Please design the half-clamp that fixes a rotor arm between the two frame plates of a drone. One part number has to serve above and below the tube.

Take x along the arm from the machine's centre, with z = 0 on the tube's axis. The tube is 30 mm outside with a 1 mm wall, starts at x = 89, and has a 5.1 mm hole through top and bottom at x = 107. The plates' inner faces are at z = ±19. Their M4 bolts pass at x = 98 and 136, y = ±21, and each plate has 5.2 mm holes at x = 98 and 136, y = 0. A grommet begins near x = 148.

At full thrust the rotor pulls up with 93 N at x = 700. The tube must not turn or slide. It is damp in there. We need 12,000 a year.

At the clamp's middle the rotor's lift makes 93 x 0.58 = 54 N m. If the tube bears at the two bolt rows, 38 mm apart, that is 1.4 kN a row, or 0.7 kN a bolt. An M4 bolt at 1.5 N m holds about 1.9 kN, so the clamp keeps its grip.

12,000 a year pays for a die, so the half is cast in A380. It is 55 mm long, with a 2 mm wall round the tube, 3 mm ribs across at the bolts and 10.4 mm bosses that stand against the plate. Each half stops 0.3 mm short of the tube's axis. The 0.6 mm slit between two halves stays open, so the bolts press the halves on the tube and not on each other.

Location is cast in. Two 5 mm pegs, 1.8 high, enter the plate and set the arm's direction. One peg enters the tube's hole and stops it from turning or sliding. Ribs, bosses and pegs have draft for the die.

The part in OpenSCAD (millimetres):

```openscad
// Arm clamp. One of two like halves that the frame bolts draw onto a root tube; one peg enters the tube, and two the plate.

$fn = 96;
eps = 0.01;

FOLD_R = 375;
DRAFT = 1.5;
DIE_DRAFT = 3;
M4_CLEAR = 4.5;
PLATE_GAP = 38;
CLAMP_X = [89, 144];
CLAMP_BOLT_X = [98, 136];
CLAMP_BOLT_Y = 21;
CLAMP_W = 53;
CLAMP_WALL = 2;
CLAMP_RIB = 3;
CLAMP_BOSS = 10.4;
CLAMP_SLIT = 0.6;  // the slit stays open, so the bolts, at 1.5 N m, squeeze the tube
KEY_D = 5;
KEY_H = 1.8;
KEY_BOSS = 7.4;
TUBE_D = 30;
TUBE_L = 280;
PEG_D = 5;
PEG_H = 2.2;
PEG_FROM_END = 18;
COLLAR_STOP = 6;

CLAMP_BOLTS = [for (x = CLAMP_BOLT_X, s = [-1, 1]) [x, s * CLAMP_BOLT_Y]];

start = CLAMP_X[0];
end = CLAMP_X[1];
split = CLAMP_SLIT / 2;
height = PLATE_GAP / 2 - CLAMP_SLIT / 2;
middle = (start + end) / 2;
peg = FOLD_R - COLLAR_STOP - TUBE_L + PEG_FROM_END;

// A round boss, d across at its root.
module boss(d, h, draft = DRAFT) {
    cylinder(h = h, d1 = d, d2 = d - 2 * h * tan(draft));
}

// A block, x by y at its root, that narrows on all four sides.
module drafted_block(x, y, h, draft = DRAFT) {
    inset = 2 * h * tan(draft);
    linear_extrude(h, scale = [(x - inset) / x, (y - inset) / y])
        square([x, y], center = true);
}

module along_tube(r, length) {
    translate([middle, 0, 0])
        rotate([0, 90, 0])
            cylinder(h = length, r = r, center = true);
}

module body() {
    along_tube(TUBE_D / 2 + CLAMP_WALL, end - start);

    translate([middle, 0, split])
        linear_extrude(CLAMP_WALL)
            offset(r = 5)
                square([end - start - 10, CLAMP_W - 10], center = true);

    for (x = CLAMP_BOLT_X) {
        translate([x, 0, split])
            drafted_block(CLAMP_RIB, 2 * CLAMP_BOLT_Y, height);
        translate([x, 0, TUBE_D / 2])
            boss(KEY_BOSS, (PLATE_GAP - TUBE_D) / 2, DIE_DRAFT);
    }

    for (p = CLAMP_BOLTS)
        translate([p[0], p[1], split])
            boss(CLAMP_BOSS, height);
}

difference() {
    union() {
        difference() {
            intersection() {
                body();
                translate([middle, 0, split])
                    drafted_block(end - start, CLAMP_W + 2, height);
            }
            along_tube(TUBE_D / 2, end - start + 2 * eps);
        }

        translate([peg, 0, TUBE_D / 2 + 0.5])
            rotate([180, 0, 0])
                boss(PEG_D, PEG_H + 0.5, 2 * DIE_DRAFT);

        for (x = CLAMP_BOLT_X)
            translate([x, 0, PLATE_GAP / 2 - eps])
                boss(KEY_D, KEY_H + eps, DIE_DRAFT);
    }

    for (p = CLAMP_BOLTS)
        translate([p[0], p[1], PLATE_GAP / 2 + eps])
            rotate([180, 0, 0])
                boss(M4_CLEAR, height + 2 * eps, -2.3);
}
```
